A motor's encoder socket has six of these pins, for supply, data and battery.

- The plug takes flat pins 0.8 x 0.6 mm that end 3 mm above the socket's floor, in a recess 3.2 mm deep.
- Each pin sits in a through hole of 0.8 x 0.6 mm in glass-filled plastic, 2.4 mm deep from the floor. It goes in from the plug side.
- Centre to centre, the nearest of these pins stand 2.2 mm apart side by side and 1.5 mm apart face to face.
- The plug pushes and pulls on the pin each time it is changed. Resin seals the hole afterwards.
- A thin wire, 0.8 mm over its insulation, is soldered on behind.
- At most 0.15 A at 5 V.
- 360,000 a year.

Current is no issue here; a bent pin is. Phosphor bronze is stronger than plain brass, so a crooked plug is less likely to leave the pin bent. The pin is stamped flat from 0.6 mm strip, which gives the plug's thickness without bending.

A collar 1.3 mm wide and 0.8 mm high rests on the floor and takes the push of the plug. Between side-by-side pins it still leaves 0.9 mm. Above it the pin is 0.8 mm wide and tapers at its tip, 3 mm above the floor and 0.2 mm below the recess's rim.

In the hole, two barbs on each edge measure 0.88 mm across against 0.8 mm. They slope on the way in and stand square against the pull. Just under the collar the shank is 0.84 mm wide and fits tightly, so the pin stands straight. The tail narrows to 0.6 mm and leaves 2.1 mm behind the plastic for the wire.

The part in build123d (millimetres):

```python
"""Signal contact."""

from build123d import *

PRESS = 0.04
BARB = 0.04
SIGNAL_FLOOR = 1
PIN_W, PIN_T, PIN_H, PIN_TAIL, PIN_SHOULDER = 0.8, 0.6, 3, 4.5, 1.3
SIGNAL_SPIGOT_H = 1.4


def shape(corners, plane=Plane.XY):
    """A face through corners; a third number rounds its corner."""
    with BuildSketch(plane) as face:
        turning = sum(a[0] * b[1] - a[1] * b[0] for a, b in zip(corners, [*corners[1:], corners[0]]))
        Polygon(*[c[:2] for c in (corners if turning > 0 else corners[::-1])], align=None)
        for radius in {c[2] for c in corners if len(c) > 2}:
            fillet([face.vertices().sort_by_distance((*c[:2], 0))[0] for c in corners if c[2:] == (radius,)], radius)
    return face.sketch


def mirrored(side):
    return side + [(-x, y) for x, y in side[::-1]]


def shank_side(width, tail, held):
    """One edge of a flat contact below the socket's floor: solder tail, two barbs and the pressed shank."""
    root, barb, pitch = width / 2 - 0.1, width / 2 + BARB, held / 3
    return [(root, -tail), (root, -held), (barb, pitch - held), (root, pitch - held), (barb, -pitch), (root, -pitch),
        (width / 2 + PRESS / 2, -pitch / 2), (width / 2 + PRESS / 2, 0)]


def tab_side(width, height):
    """One edge of a contact's point."""
    return [(width / 2, height - width / 2), (width / 4, height)]


PIN_SHANK = shank_side(PIN_W, PIN_TAIL, SIGNAL_FLOOR + SIGNAL_SPIGOT_H)
PIN_COLLAR, PIN_POINT = [(PIN_SHOULDER / 2, 0), (PIN_SHOULDER / 2, PIN_W)], [(PIN_W / 2, PIN_W), *tab_side(PIN_W, PIN_H)]
SIGNAL_CONTACT = mirrored(PIN_SHANK + PIN_COLLAR + PIN_POINT)

with BuildPart() as contact:
    extrude(shape(SIGNAL_CONTACT), PIN_T)

result = contact.part
```
